The hollow base of a bench robot is open underneath. This part closes it, and keeps a loop of cable from hanging out when the robot is lifted.

- Base: a recess 180 mm square with 58 mm corner radii, 4 mm deep from the face that stands on the bench, round an opening of 170 mm.
- Four M4 threads in the recess, on a 186 mm circle, on the diagonals.
- Nothing may stand below the base's face.
- The cable leans on it with a few newtons.
- It comes off for belt changes.
- 400 a year; no sealing against water is asked.

With only a few newtons on it, this can be a flat sheet. I take 1.5 mm DC01 steel, laser cut and zinc plated, with no bends.

The thickness follows from the screws. In a 4 mm recess the plate leaves 2.5 below it. An M4 button head is 2.2 high, so it stays 0.3 clear of the bench without countersinks.

The plate is 179 square with 57.5 corners, which gives 0.5 all round in the recess, enough for paint and an easy lift. Four 4.5 mm holes lie on the 186 circle, outside the 170 opening and about 7.5 from the plate's edge.

There is no gasket, so fine dust can still creep in at the rim.

The part in OpenSCAD (millimetres):

```openscad
// Bottom plate. Its underside lies on z = 0; in the base that is 2.5 above the face that stands on the bench.

$fn = 256;

CLEAR_4 = 4.5;
TRAY = 180;
TRAY_CORNER = 58;
TRAY_SCREWS = 186;
TRAY_THICK = 1.5;

module circle_of(pcd, count) {
    for (k = [0 : count - 1])
        rotate((180 + 360 * k) / count)
            translate([pcd / 2, 0])
                children();
}

module rectangle_rounded(long, wide, corner) {
    offset(r = corner)
        square([long - 2 * corner, wide - 2 * corner], center = true);
}

module bottom_plate_outline() {
    difference() {
        rectangle_rounded(TRAY - 1, TRAY - 1, TRAY_CORNER - 0.5);
        circle_of(TRAY_SCREWS, 4)
            circle(d = CLEAR_4);
    }
}

linear_extrude(height = TRAY_THICK)
    bottom_plate_outline();
```
